Solder splashes must stay out of a robot's vertical drive. In mm from the back plate's front face (z), centre line (x) and lower end (y):

- Back plate 135 wide, 10 thick, 465 long; M3 threads in both edges at y 40, 235 and 430, z -5.
- Motor reaches z 58.5, its mount z 59. A separate lid closes the top.
- Tool slide's back at z 64, covering x -69 to 72, y 150 to 480; it travels 60 down and 40 up.
- Two arms join drive and slide: 38 x 104 about (-32, 315), and 50 wide at x 28, y 320 to 360. Allow 10 overrun.
- Right side carries two sensors at y 104 and 164, z 46, each on M3 screws 17 apart, and a 19 mm cable socket at y 20, z 39.
- 200 a year.

Between the motor's mount and the slide there are 5 mm. A 1.5 mm sheet with its outer face at z 62 leaves 1.5 mm to the mount and 2 mm to the slide, so I fold a channel from DC01, 138.5 mm wide, that goes over the back plate and is screwed to its edges. Its inside is 135.5 mm. At 138 mm it would have no play: its inside would be 135 mm, the plate's own width, and the coat takes some of that. The screws draw its sides in. A fourth wall, folded in at the lower end, stops splashes from below. Its bend is 129 mm wide, to stay clear of the side walls' bends. A whole wall of that width would leave a 3.25 mm slot open along each side, so behind its bend it widens to 138 mm and reaches under the side walls. If these ended where their bends do, 3 mm above it, splashes would still get in from the side, so behind their bends they are 2.5 mm longer, down to y 2. The 0.5 mm left there, and between the lower wall and the back plate, is room for the coat. The notch that stays at each front corner, where the bends meet, is welded shut before coating.

The arms need two windows, 42 x 228 and 54 x 164 mm: each is the arm, its stroke, the overrun and 2 mm. They lie between y 191 and 419. The slide covers y 90 to 420 at the bottom of its stroke and 190 to 520 at the top, so it hides them over the whole stroke and no bellows is needed.

The sensors' screws go into clinch nuts in 4.2 mm holes, since the sheet is too thin for threads. All openings are laser cut before bending; powder coating follows.

CAD program (FreeCAD, mm):

```python
"""Z cover."""

import FreeCAD as App
import Part
from FreeCAD import Vector


def row(count, pitch, middle=0):
    return [middle + (k - (count - 1) / 2) * pitch for k in range(count)]


def grid(us, vs):
    return [(u, v) for u in us for v in vs]


def around(centres, points):
    """The pattern of points about each centre."""
    return [(a + u, b + v) for a, b in centres for u, v in points]


CLINCH = {3: (4.2, 6.3, 1.5), 4: (5.4, 7.9, 2), 5: (6.4, 8.7, 2)}  # shank, body, height
SENSOR_HOLES = [(-8.5, 0), (8.5, 0)]
SKIN = 1.5
Z_W = 135
Z_COVER_PLAY = 0.5  # lets the coated cover slip over the back plate
COAT_ROOM = 0.5  # from the lower wall to the side walls and the back plate
Z_FRONT = 62
Z_DOWN, Z_UP, Z_OVERRUN = 60, 40, 10  # from where the slide stands
Z_H = 465
Z_PLATE_T = 10
Z_SPACER_AT = (-32, 315)
Z_SPACER = (38, 104)
SCREW_X = 28
Z_NUT_Y = 320
NUT_BLOCK_T = 40
Z_COVER_SCREWS = grid(row(3, 195, 235), [-Z_PLATE_T / 2])
Z_SENSORS = grid((104, 164), [46])
Z_GLAND = (20, 39)


def block(x, y, z):
    """A box; each size is (from, to), or a width about zero."""
    spans = [s if isinstance(s, tuple) else (-s / 2, s / 2) for s in (x, y, z)]
    return Part.makeBox(*[b - a for a, b in spans], Vector(*[a for a, b in spans]))


def rounded(solid, radius, chosen):
    """The solid with a fillet on the edges whose centres are chosen."""
    return solid.makeFillet(radius, [e for e in solid.Edges if chosen(e.CenterOfMass)])


def channel(half, top):
    """A block along y, as wide as the side walls, with its front edges rounded."""
    radius = 2 * SKIN if top == Z_FRONT else SKIN
    solid = block(2 * half, (3 * SKIN, Z_H - 0.5), (-Z_PLATE_T, top))
    return rounded(solid, radius, lambda c: c.z > top - 0.01 and abs(c.x) > half - 0.01)


def lip(low, top):
    """A block behind the lower wall, with its front edge rounded."""
    radius = 2 * SKIN if top == Z_FRONT else SKIN
    solid = block(Z_W - 4 * SKIN, (low, 20), (COAT_ROOM, top))
    return rounded(solid, radius, lambda c: c.z > top - 0.01 and c.y < low + 0.01)


def window(x, y):
    """A cutter through the front, with corners of radius 2."""
    bottom, top = Z_FRONT - 2 * SKIN, Z_FRONT + SKIN
    return rounded(block(x, y, (bottom, top)), 2, lambda c: bottom + 0.01 < c.z < top - 0.01)


def drill(points, d, depth):
    """Cutters into the +x side wall; points are (y, z)."""
    return [Part.makeCylinder(d / 2, depth, Vector(half, y, z), Vector(-1, 0, 0)) for y, z in points]


flat = Z_FRONT - 2 * SKIN  # the bends end here
half, below, above = (Z_W + Z_COVER_PLAY) / 2 + SKIN, Z_DOWN + Z_OVERRUN + 2, Z_UP + Z_OVERRUN + 2

cover = channel(half, Z_FRONT).cut(channel(half - SKIN, Z_FRONT - SKIN))
lower = lip(0, Z_FRONT).cut(lip(SKIN, Z_FRONT - SKIN))

# Behind the bends the lower wall reaches under the side walls, and these reach down to it; the notches at the front corners are welded shut
parts = [lower, block(Z_W + 2 * SKIN, (0, SKIN), (COAT_ROOM, flat))]
for wall in ((half - SKIN, half), (-half, SKIN - half)):
    parts.append(block(wall, (SKIN + COAT_ROOM, 3 * SKIN), (-Z_PLATE_T, flat)))
cover = cover.multiFuse(parts).removeSplitter()

# the slide covers both windows over its whole stroke
x, y = Z_SPACER_AT
width = Z_SPACER[0] + 4
cutters = [
    window((x - width / 2, x + width / 2), (y - Z_SPACER[1] / 2 - below, y + Z_SPACER[1] / 2 + above)),
    window((SCREW_X - 27, SCREW_X + 27), (Z_NUT_Y - below, Z_NUT_Y + NUT_BLOCK_T + above)),
]
cutters += drill(Z_COVER_SCREWS, 3.8, 2 * half)
cutters += drill(around(Z_SENSORS, SENSOR_HOLES), CLINCH[3][0], SKIN)
cutters += drill([Z_GLAND], 19.3, SKIN)
for cutter in cutters:
    cover = cover.cut(cutter)

result = cover
Part.show(result)
```
